Three control knobs on a laboratory instrument are moulded in plastic, which is too soft to hold a set screw. Design the core that the plastic is moulded round; all three knobs use the same one, so 3,000 a year.

Measure from the end of the potentiometer's fixed bushing, along the shaft. The shaft is 6.35 mm across and ends at 8.5 mm. It has a flat 2.4 mm from its axis, from 0.5 mm to the end. The underside of the knob's roof is at 9 mm. The knob has a radial hole of 3.4 mm at 5.2 mm, square to the flat, for an M3 × 4 set screw. Stay at least 1 mm clear of the bushing, and within 16 mm diameter so that the smallest knob can still be cored. The power knob turns against up to 18 N mm, and all three must come off for service.

A thread that is undone for service wants metal, and 3,000 small round pieces suit bar turning. Free-cutting brass C360 turns and taps cleanly.

The bore is 6.4 mm, 0.05 mm over the shaft, so the knob slides on by hand and runs true. The outside is 12.5 mm, which leaves a wall of 3.05 mm: about six turns of M3 thread. The 4 mm set screw then reaches from the shaft's flat to just past the brass, and its outer end lies in the knob's hole.

The insert is 7.5 mm long. It reaches from the knob's roof down to 1.5 mm above the bushing, so it can't rub there. The thread's axis is 3.7 mm from the lower face, which puts it in line with the knob's hole. It passes through one wall only. The upper outside edge has a 0.4 mm chamfer.

On a smooth outside, little but the plastic's shrinkage would keep the knob from turning on the brass or pulling off it, and that grip fades as the plastic creeps. The set screw stands only 0.15 mm out of the brass, too little to key the knob. So the insert has a straight knurl, 0.3 mm deep and 12.5 mm over its crests, round the lowest 1.5 mm and the uppermost 1.5 mm of its outside. The plastic fills the grooves, which keeps the knob from turning. The band between stays smooth, so that the mould's pin for the 3.4 mm hole can close on it, with 0.5 mm to spare below and 0.6 mm above. This band also closes the inner ends of the grooves, which keeps the knob from pulling off.

The part in OpenSCAD (millimetres):

```openscad
// Knob insert. z = 0 is its lower face, 1.5 mm above the end of the bushing.
// INSERT_Z and SET_Z are measured from the knob's lower edge, 3 mm below that end.

$fn = 96;

INSERT_D = 12.5;
INSERT_BORE = 6.4;
INSERT_L = 7.5;
INSERT_CHAMFER = 0.4;
INSERT_Z = 4.5;
SET_Z = 8.2;
KNURL_L = 1.5;  // at each end; the mould's pin closes on the smooth band between
KNURL_DEPTH = 0.3;
KNURL_GROOVES = 48;
eps = 0.01;

module insert_body() {
    r = INSERT_D / 2;
    rotate_extrude()
        polygon([
            [0, 0],
            [r, 0],
            [r, INSERT_L - INSERT_CHAMFER],
            [r - INSERT_CHAMFER, INSERT_L],
            [0, INSERT_L]
        ]);
}

// The grooves of the straight knurl, at both ends of the outside
module knurl_grooves() {
    root = INSERT_D / 2 - KNURL_DEPTH;
    h = KNURL_DEPTH + eps;
    for (z = [-eps, INSERT_L - KNURL_L])
        translate([0, 0, z])
            linear_extrude(height = KNURL_L + eps)
                for (i = [0 : KNURL_GROOVES - 1])
                    rotate(i * 360 / KNURL_GROOVES)
                        polygon([[root, 0], [root + h, -h], [root + h, h]]);
}

module insert() {
    difference() {
        insert_body();
        translate([0, 0, -eps])
            cylinder(d = INSERT_BORE, h = INSERT_L + 2 * eps);
        translate([0, 0, SET_Z - INSERT_Z])
            rotate([90, 0, 90])
                cylinder(d = 3, h = INSERT_D);  // M3
        knurl_grooves();
    }
}

insert();
```
